An 11.5 kg hoist motor giving 4 N m has to be held in line with a gear case's input shaft, its flange 70 mm from the case, and must come off without opening the case; 60 sets are built a year. On the common axis the motor has an 80 mm spigot, four M6 threads on a 100 mm circle and a body of 156 mm diameter, and the case has a recess 124 mm across and 3 mm deep with M8 threads at ±58 mm across and ±66 mm up and down. Between them turns a slip coupling of 58 mm diameter, whose adjusting nut, 28 mm from the case, must be reached from below in a dusty hall.

I want motor and housing to come off as one unit, so the motor is bolted on first, from inside, through a 12 mm flange. Four long M8 screws then run the whole length to the case. Their counterbores pass the motor's body by 2.4 mm, so a key reaches them with the motor in place.

The block is 136 × 152 mm with a bore of 114 mm, which clears the coupling well and leaves at least 11 mm between bore and outside. A rim of 123.9 mm enters the case's recess by 2.5 mm and centres it; the motor's spigot sits in a bored seat at the other end.

A window of 48 × 28 mm underneath gives access to the nut, with M4 threads beside it for a cover. At 60 a year, milling 6061 from both ends, and from below for the window and its threads, needs no casting tool.

CAD program (CadQuery, mm):

```python
"""Motor lantern. z runs along the common axis toward the motor, and y up; the case's face is at z = -38, the motor's flange at z = 32."""

import cadquery as cq

PITCH = {3: 0.5, 4: 0.7, 5: 0.8, 6: 1, 8: 1.25, 10: 1.5, 12: 1.75, 16: 2, 20: 2.5}
CLEAR = {3: 3.4, 4: 4.5, 5: 5.5, 6: 6.6, 8: 9, 10: 11, 12: 13, 16: 16.5, 20: 21}
LEAD_IN = 0.5
PILOT_PLAY = 0.1
MOTOR_SPIGOT = 80  # IEC 80 B14
CASE_Z = (-132, -38)
LANTERN_Z, LANTERN_SIZE, LANTERN_ROOM, LANTERN_PILOT, LANTERN_FLANGE, LANTERN_PCD, PILOT_DEEP = (CASE_Z[1], 32), (136, 152), 114, 124, 12, 100, 3
LANTERN_SCREWS, LANTERN_SINK = [(u, v) for u in (-58, 58) for v in (-66, 66)], 5  # beside the motor's body
WINDOW_SIZE = (48, 28)
WINDOW_Z = -10
WINDOW_SCREW = 33


def tapped(at, d, depth):
    """A blind tapped hole along y, with the drill's run-out and point under it."""
    r, core = d / 2, round(d - PITCH[d], 1) / 2
    floor = depth + 3 * PITCH[d]
    return (
        cq.Workplane("XY", origin=at)
        .polyline([(0, 0), (r, 0), (r, depth), (core, depth), (core, floor), (0, floor + 0.6 * core)])
        .close()
        .revolve(360, (0, 0), (0, 1))
    )


LANTERN_END, LANTERN_FLOOR = LANTERN_Z[0] - PILOT_DEEP + 0.5, LANTERN_Z[1] - LANTERN_FLANGE

pilot = (
    cq.Workplane("XY", origin=(0, 0, LANTERN_END))
    .circle((LANTERN_PILOT - PILOT_PLAY) / 2)
    .extrude(LANTERN_FLOOR - LANTERN_END)
    .faces("<Z").edges().chamfer(LEAD_IN)
)
room = (
    cq.Workplane("XY", origin=(0, 0, LANTERN_END))
    .circle(LANTERN_ROOM / 2)
    .extrude(LANTERN_FLOOR - LANTERN_END)
)
window = (
    cq.Workplane("XZ", origin=(0, 0, WINDOW_Z))
    .rect(*WINDOW_SIZE)
    .extrude(LANTERN_SIZE[1] / 2)
    .edges("|Y").fillet(8)
)

# bolted to the motor from inside; the two go on and come off as one, with the gear case shut
lantern = (
    cq.Workplane("XY", origin=(0, 0, LANTERN_Z[0]))
    .rect(*LANTERN_SIZE)
    .extrude(LANTERN_Z[1] - LANTERN_Z[0])
    .edges("|Z").fillet(10)
    .union(pilot)
    .cut(room)
    .cut(window)
)

# the motor's seat, with a lead-in
lantern = (
    lantern.faces(">Z").workplane(origin=(0, 0, 0))
    .hole(MOTOR_SPIGOT)
    .faces(">Z").edges("%CIRCLE").edges(cq.selectors.RadiusNthSelector(-1))
    .chamfer(LEAD_IN)
)

lantern = (
    lantern.faces(">Z").workplane(origin=(0, 0, 0))
    .pushPoints(LANTERN_SCREWS)
    .cboreHole(CLEAR[8], 15, LANTERN_SINK)
    .faces(">Z").workplane(origin=(0, 0, 0))
    .polarArray(LANTERN_PCD / 2, 45, 360, 4)
    .hole(CLEAR[6])
)

for u in (-WINDOW_SCREW, WINDOW_SCREW):
    lantern = lantern.cut(tapped((u, -LANTERN_SIZE[1] / 2, WINDOW_Z), 4, 10))

result = lantern
```
